Please close the side of a belt drive under a pump platform, so that nobody standing beside the machine can reach straight into the belts.

Measure down from the platform's underside and forward from the front face of a steel bulkhead. A square post leans at 28° from the vertical. Its back face is 401.5 mm forward at 30 mm down, and 262 mm forward at 292 mm down. A crossbar fills the top 30 mm in front of the opening, its back face 403.5 mm forward. The bulkhead's top edge is 30 mm down. All of these are welded steel.

Lower down, a removable guard takes over. Its top edge is 224 mm down, and its face lies 57 mm inboard of the post's middle plane. The nearest moving part, the end of a swinging idler's bolt, comes within 11.5 mm of that plane. The screen carries no load beyond a leaning hand. It sees rain and spray mist. 150 a year.

Since the opening is bounded by fixed steel on three sides, a flat sheet welded along them is enough. It is 1 mm DC01, laser-cut and coated with the frame. Three welded edges hold it, so it needs no folds, and being flat it keeps the full 11.5 mm from the idler's bolt.

The outline follows the neighbours. The top edge is 401.5 mm long under the platform, the rear edge stands against the bulkhead except for its top 30 mm, which are free, and the front edge slopes at 28° along the post. Its uppermost 30 mm are vertical and pass the crossbar with 2 mm to spare.

I end the sheet 292 mm below the platform, so it overlaps the removable guard by 68 mm and blocks the straight way in. It does not close the 57 mm gap between the two planes. A hand can still reach up from below, so before the belts run, a steel angle must close the gap along the screen's lower edge. I have asked the guard's designer for it, in 2 mm sheet, 55 mm deep, 30 mm high and 255 mm long. Its upright leg lies on the screen's outer face, so that it draws straight out sideways and comes off before the guard. That leaves 57 + 1 + 2 - 55 = 5 mm to the guard, too narrow for a finger. Two M6 screws hold it. Loose nuts behind the screen would be out of reach, so it carries two clinch nuts in 8.7 mm holes, 15 mm above its lower edge and 33.5 and 228.5 mm forward of the bulkhead. They are pressed into the inner face before the sheet is welded in, and plugged while the frame is coated. They sit below the idler's swing. The angle ends at the post, whose inner face is 42 mm outboard of the guard. A hand can still come round the front of the post and over the guard's top edge to the belts. So before the belts run, the guard must also rise to the crossbar ahead of the idler, and a removable plate must fill the 42 mm between guard and post. I have asked the guard's designer for both. The guard's front and the first 100 mm of its side rise by 190 mm, to 4 mm below the crossbar. This is a piece of its own, screwed on, because a guard that tall could not be drawn out forward under the handlebar. Its front stands 10 mm behind the crossbar's back face, which would leave a slot of 11 mm, wide enough for a finger. So the front's top edge is folded 15 mm forward, under the crossbar, and the slot is 4 mm. The plate is 40 mm wide and runs 295 mm down the post. The machine's model still lacks the angle, the guard's upper piece and this plate, and the belts must not run without them.

The model, in FreeCAD:

```python
"""Side screen. It runs from the back of the raked post to the bulkhead.

x = 0 is the post's middle plane, and the sheet lies outboard of it. y runs rearward, with the bulkhead's
front face at 593.5. z runs up, with the platform's underside at 1072.
"""

import math
import FreeCAD as App
import Part
from FreeCAD import Vector

LIGHT_TUBE = (30, 30, 2)
LIGHT = LIGHT_TUBE[0]
SKIN = 1
THIN = 1.5
TOP_BAR_Y = 175
TOP_BAR_Z = 1057
POST_RAKE = 28
HOOP_TUBE = (32, 2)
HOOP_Y = 611
HOOP_FACE = HOOP_Y - HOOP_TUBE[0] / 2
PLATFORM_LOW = TOP_BAR_Z + LIGHT / 2
BULKHEAD_Z = (680, TOP_BAR_Z - LIGHT / 2)
SCREEN_LOW = 780  # the side screen closes the belt bay above the belt guard
GUARD_BACK = HOOP_FACE - THIN
CLINCH_HOLE = 8.7  # for clinch nuts M6, pressed into the inner face
ANGLE_SCREW_YS, ANGLE_SCREW_UP = (365, 560), 15  # they hold the angle that closes the gap to the belt guard

rake, top = math.radians(POST_RAKE), BULKHEAD_Z[1]
front = TOP_BAR_Y + LIGHT / 2 / math.cos(rake)
corners = [(front, PLATFORM_LOW), (front, top), (front + (top - SCREEN_LOW) * math.tan(rake), SCREEN_LOW),
           (GUARD_BACK, SCREEN_LOW), (GUARD_BACK, PLATFORM_LOW)]
points = [Vector(0, y, z) for y, z in corners]
sheet = Part.Face(Part.makePolygon(points + points[:1])).extrude(Vector(SKIN, 0, 0))
for y in ANGLE_SCREW_YS:
    sheet = sheet.cut(Part.makeCylinder(CLINCH_HOLE / 2, SKIN, Vector(0, y, SCREEN_LOW + ANGLE_SCREW_UP), Vector(1, 0, 0)))

result = sheet
Part.show(result)
```
